I need the clockwise propeller (seen from above) for a toy quadcopter; two per craft, 400,000 a year.

It goes straight onto a motor shaft of 1.0 mm diameter, whose end stands 5.7 mm above the flat top of the motor's pod. Nothing else holds it. A user must be able to press it on by thumb, with less than 50 N, until it stops at the right height. The pod bears a raised triangle, 0.15 mm high, and an anticlockwise propeller exists too, so the user must see which is which.

It lifts 14.3 g in a hover, on about 0.65 mN m, and should reach 24 g at 37,000 rpm on 1.1 mN m. It turns over the bore of a guard ring, 23 mm in radius, whose top stands 3.4 mm above the pod's; keep the tips within 21.5 mm. It will strike carpets, hair and table legs.

Strikes decide the material: PP bends and springs back where a stiffer plastic would snap. Injection moulding gives blade, hub and mark in one shot.

The two blades reach 20.8 mm. They widen to 7 mm at 14 mm radius, where much of the lift arises, and their pitch falls from 29 to 15 degrees as the speed rises outward. The section is slightly arched with a round nose, up to 0.85 mm thick, and 0.5 mm at the trailing edge so that it fills. At 37,000 rpm a blade of about 0.07 g at 11.7 mm pulls 12 N, roughly 4 MPa at the root, which is low for PP. The tips pass about 0.4 mm above the ring's top, so the ring keeps table legs off them only while the craft flies fairly level. In a flip the blades can still strike one, and the ring never keeps off hair or carpet.

The bore is 0.93 ±0.03 mm, so it is always 0.04 to 0.10 mm tight. Only the top 1.8 mm grips; below, a 1.04 mm guide lines the shaft up and keeps the push low. A step stops the shaft with the hub 0.6 mm above the pod.

A raised triangle on one blade repeats the pod's mark.

CAD program (FreeCAD, mm):

```python
"""Propeller A, which turns clockwise seen from above.

z = 0 is the hub's lower end, 0.6 mm above the pod's flat top. POD_TOP, MOTOR_Z and HUB_Z are heights in the whole aircraft.
"""

import math
import FreeCAD as App
import Part
from FreeCAD import Vector

POD_TOP = 26.6
LID_T = 1.3
SHAFT_L = 7
MOTOR_Z = POD_TOP - LID_T
HUB_Z, HUB_H, HUB_D, HUB_NECK_D = 27.2, 6.1, 4.3, 3.4
HUB_BORE, HUB_GRIP, HUB_GUIDE = 0.93, 1.8, 1.04  # tight on the last 1.8 mm of the 1 mm shaft, so that a thumb can press it on
HUB_VENT, HUB_STOP = 0.6, MOTOR_Z + SHAFT_L - HUB_Z  # the shaft's end stops on the step under this hole
BLADE_Z = 3.3  # underside of the blade over the hub's lower end
BLADE = [(1, 3.5, 29), (3, 4.3, 28), (5.5, 5.3, 26), (8, 6.2, 22), (11, 6.9, 19), (14, 7, 17), (16.5, 6.4, 16), (18.5, 5.2, 15), (19.8, 3.7, 15), (20.5, 2.2, 15), (20.8, 0.9, 15)]  # radius, width in plan, pitch angle
BLADE_T, BLADE_EDGE = [(0.4, 0.85), (-0.5, 0.8)], 0.5  # place across the blade (1 leads, -1 trails) and thickness; thick enough to fill
BLADE_HOLLOW = 0.02  # arch of the blade's underside as a share of its width
HAND_MARKS = {-1: [(0.8, 0), (-0.8, 0.8), (-0.8, -0.8)], 1: [(0.8, -0.45), (0.8, 0.45), (-0.8, 0.45), (-0.8, -0.45)]}
MARK_H = 0.15
BLADE_MARK_R = 6


def hand_mark(hand, radius, z0, z1):
    """The mark of that hand on -x, pointing to the axis."""
    points = [Vector(x - radius, y, z0) for x, y in HAND_MARKS[hand]]
    return Part.Face(Part.makePolygon(points + points[:1])).extrude(Vector(0, 0, z1 - z0))


def spline(points):
    curve = Part.BSplineCurve()
    curve.interpolate(points)
    return curve.toShape()


def blade_section(r, width, angle, hand):
    """A cambered aerofoil with a round nose at radius r; the leading edge is the high one."""
    y, z = hand * width / 2, width / 2 * math.tan(math.radians(angle))
    under = [(y - hand * BLADE_EDGE / 2, BLADE_Z + z), *((s * y, BLADE_Z + s * z + BLADE_HOLLOW * width) for s, _ in BLADE_T), (-y, BLADE_Z - z)]
    thick = [BLADE_EDGE, *(min(t, BLADE_EDGE + width / 8) for _, t in BLADE_T), BLADE_EDGE]
    back = [Vector(r, across, up + t) for (across, up), t in zip(under, thick)]
    under = [Vector(r, across, up) for across, up in under]
    return Part.Wire([
        Part.Arc(back[0], Vector(r, y, BLADE_Z + z + BLADE_EDGE / 2), under[0]).toShape(),
        spline(under),
        Part.LineSegment(under[-1], back[-1]).toShape(),
        spline(back[::-1]),
    ])


hand = -1

r, neck, bore, guide, grip = HUB_D / 2, HUB_NECK_D / 2, HUB_BORE / 2, HUB_GUIDE / 2, HUB_STOP - HUB_GRIP
blade = Part.makeLoft([blade_section(*row, hand) for row in BLADE], True, False, False, 8)

mark = hand_mark(hand, BLADE_MARK_R, 0, HUB_H).rotated(Vector(0, 0, 0), Vector(0, 0, 1), 180)
mark = mark.common(blade.translated(Vector(0, 0, MARK_H)))

points = [Vector(x, 0, z) for x, z in [
    (bore + 0.3, HUB_H), (bore, HUB_H), (HUB_VENT / 2, HUB_H - 0.3), (HUB_VENT / 2, HUB_STOP), (bore, HUB_STOP), (bore, grip), (guide, grip - 0.3), (guide, 0.3), (guide + 0.2, 0),
    (neck - 0.05, 0), (neck, 1.5), (r, 1.9), (r, 4.8)]]
# the hub's rounded shoulder, an arc of radius 1.6
half = (points[0] - points[-1]) * 0.5
outward = Vector(half.z, 0, -half.x).normalize()
middle = points[-1] + half + outward * (1.6 - math.sqrt(1.6**2 - half.Length**2))
shoulder = Part.Arc(points[-1], middle, points[0]).toShape()
profile = Part.Face(Part.Wire(Part.makePolygon(points).Edges + [shoulder]))
hub = profile.revolve(Vector(0, 0, 0), Vector(0, 0, 1), 360)

part = hub.fuse([blade, blade.rotated(Vector(0, 0, 0), Vector(0, 0, 1), 180)]).removeSplitter()
result = part.fuse(mark).removeSplitter()
Part.show(result)
```
